Under the nose of a 3.92 kg household robot, a swivelling fork holds a steel pin, Ø3 and 12 mm above the floor, on which this wheel rolls at up to 0.3 m/s over hard floors, rugs, dust and damp. Measured from the pin's centre, the fork leaves 9.4 mm to each side, 12.8 ahead and 13.2 above; the wheel must turn easily with the fork and, at worst, carry the robot's whole 39 N. The yearly need is 200,000.

PA6 runs on a plain steel pin without a bush and wears well, so the wheel is a single moulding. The pin's height sets the diameter at 24 mm. A width of 17.6 mm leaves 0.6 mm to each cheek of the fork.

The tread is crowned, 2 mm lower at its edges than in the middle. It therefore touches the floor near its centre and scrubs little when the fork swivels. The crown is also where the mould parts, so both halves draw freely.

The bore is 3.2 mm in the middle and opens to 3.4 at the ends, which gives draft from both sides. Spread over the full length, 39 N / (3 × 17.6 mm) is 0.7 MPa. The middle takes more than that, but the load is still low for nylon at this speed.

Hub and rim are joined by a 2 mm web, which avoids a solid block that would shrink unevenly.

The part in CadQuery (millimetres):

```python
"""Caster wheel, drawn lying flat: the pin runs along z, and its centre is the origin."""

import cadquery as cq

CASTER_D = 24
CASTER_W = 18
CASTER_AXLE = (3, 28)

r, w, bore = CASTER_D / 2, CASTER_W / 2 - 0.2, CASTER_AXLE[0] / 2 + 0.1
wheel = (
    cq.Workplane("XZ")
    .moveTo(r - 2, -w)
    .threePointArc((r, 0), (r - 2, w))
    .lineTo(r - 3.8, w)
    .lineTo(r - 4, 1)
    .lineTo(3.9, 1)
    .lineTo(3.6, w)
    .lineTo(bore + 0.1, w)
    .lineTo(bore, 0)
    .lineTo(bore + 0.1, -w)
    .lineTo(3.6, -w)
    .lineTo(3.9, -1)
    .lineTo(r - 4, -1)
    .lineTo(r - 3.8, -w)
    .close()
    .revolve(360, (0, 0, 0), (0, 1, 0))
)

result = wheel
```
